Background: a servo motor's stator has twelve separately wound teeth. A cap on each end of a tooth keeps the coil off the steel and in shape. 288,000 a year.

Measured from the stack's end face, and along the tooth from the motor's axis:
- Tooth 16 mm wide; slot from 54.8 to 72 mm; stator bore 106 mm; each tooth has a 30° sector to itself
- Two 2.5 mm holes in the yoke at 75.5 mm, 5 mm each side of the middle
- Coil: 1.8 mm wire in four layers at a pitch of 1.85 mm, bent no tighter than 1.8 mm inside
- The coil's start leaves 9.2 mm beside the middle, at 72.8 mm
- Slot liners, 0.25 mm thick, stand 2.5 mm out of the stack on both sides of the tooth and must not slide out
- A wiring ring rests on the caps and goes over them with a 150.6 mm bore
- Class F, varnish dip

The wire must not start to bend before it has passed the liner's end. Liner and bend together, 2.5 + 1.8 mm, make the saddle 4.3 mm high. Its long edges are rounded by 1.5 mm.

PPS with 40% glass holds its shape under winding tension and at 155 °C, and moulding gives every feature in one shot.

Four layers end 11.7 mm above the stack, so the coil guides are 13 mm high, and the wiring ring rests on them clear of the copper. The inner guide is 25 mm wide and the outer one 34 mm; both stay inside the 30° sector. Notches 2.6 mm wide in the outer guide let the coil's start out.

Lips, 12 mm long, reach over the liners' ends with 0.1 mm of play. Two pegs, 2.4 mm across and 3 mm long, place the cap until the coil holds it. A window through the saddle keeps the walls even.

The model, in build123d:

```python
"""Tooth insulator."""

from build123d import *

TOOTH_W = 16
SLOT_FROM, SLOT_TO = 54.8, 72
PEG_D = 2.4
PEG_L = 3
PEGS = [(-5, 75.5), (5, 75.5)]
LINER_T = 0.25
LINER_OVER = 2.5  # with its thickness, 2.75 of creepage from wire to core
LINER_STOP = (12, 0.1)  # a lip on the insulator at each end of the liner: its length, and the play under it
GUIDE_T = 1.3
GUIDE_H = 13
GUIDE_W = (25, 34)
GUIDE_DRAFT = 0.6
INSULATOR_FOOT = 1.2
WINDING_D = 155
WIRE_D = 1.8
WIRE_PITCH = 1.85
WIRE_BEND = 2.7
TAIL_JOG = 2  # the coil's start steps so far outward, into the notch in the outer guide


def wire_place(layer, row, side):
    return side * (TOOTH_W / 2 + LINER_T + WIRE_PITCH * (layer + 0.5)), SLOT_TO - LINER_T - WIRE_PITCH * (row + 0.5)


COIL_START = (wire_place(0, 0, 1)[0], wire_place(0, 0, 1)[1] + TAIL_JOG)

saddle, slot = LINER_OVER + WIRE_BEND - WIRE_D / 2, SLOT_TO - SLOT_FROM
with BuildPart() as insulator:
    with BuildSketch():
        with Locations((0, SLOT_FROM + slot / 2)):
            Rectangle(TOOTH_W, slot + GUIDE_T)
    extrude(amount=saddle)
    fillet(insulator.faces().sort_by(Axis.Z)[-1].edges().filter_by(Axis.Y), 1.5)
    with BuildSketch(Plane.XZ.offset(-SLOT_FROM - slot / 2)):  # the lips that stop the liners
        with Locations((0, LINER_OVER)):
            RectangleRounded(TOOTH_W + 2 * LINER_T, 2 * (saddle - LINER_OVER) - 0.1, 1.7)
        with Locations((0, LINER_OVER + LINER_STOP[1])):
            Rectangle(2 * TOOTH_W, saddle, align=(Align.CENTER, Align.MAX), mode=Mode.SUBTRACT)
    extrude(amount=LINER_STOP[0] / 2, both=True)
    with BuildSketch():  # a window keeps the walls even
        with Locations((0, SLOT_FROM + slot / 2)):
            RectangleRounded(TOOTH_W - 4, slot - 2, 1)
    extrude(amount=saddle, taper=-1, mode=Mode.SUBTRACT)
    with BuildSketch():  # the foot on the yoke
        with Locations((0, SLOT_TO)):
            Rectangle(GUIDE_W[1], 10, align=(Align.CENTER, Align.MIN))
        Circle(WINDING_D / 2, mode=Mode.INTERSECT)
    extrude(amount=INSULATOR_FOOT, taper=GUIDE_DRAFT)
    with BuildSketch():  # inner and outer coil guide, the outer one with a notch at each side for the coil's start
        with Locations((0, SLOT_FROM - GUIDE_T / 2)):
            Rectangle(GUIDE_W[0], GUIDE_T)
        with Locations((0, SLOT_TO + GUIDE_T / 2)):
            Rectangle(GUIDE_W[1], GUIDE_T)
            with GridLocations(2 * COIL_START[0], 0, 2, 1):
                Rectangle(WIRE_D + 0.8, 2 * GUIDE_T, mode=Mode.SUBTRACT)
    extrude(amount=GUIDE_H, taper=GUIDE_DRAFT)
    with BuildSketch():
        with Locations(PEGS):
            Circle(PEG_D / 2)
    extrude(amount=-PEG_L, taper=1)

result = insulator.part
```
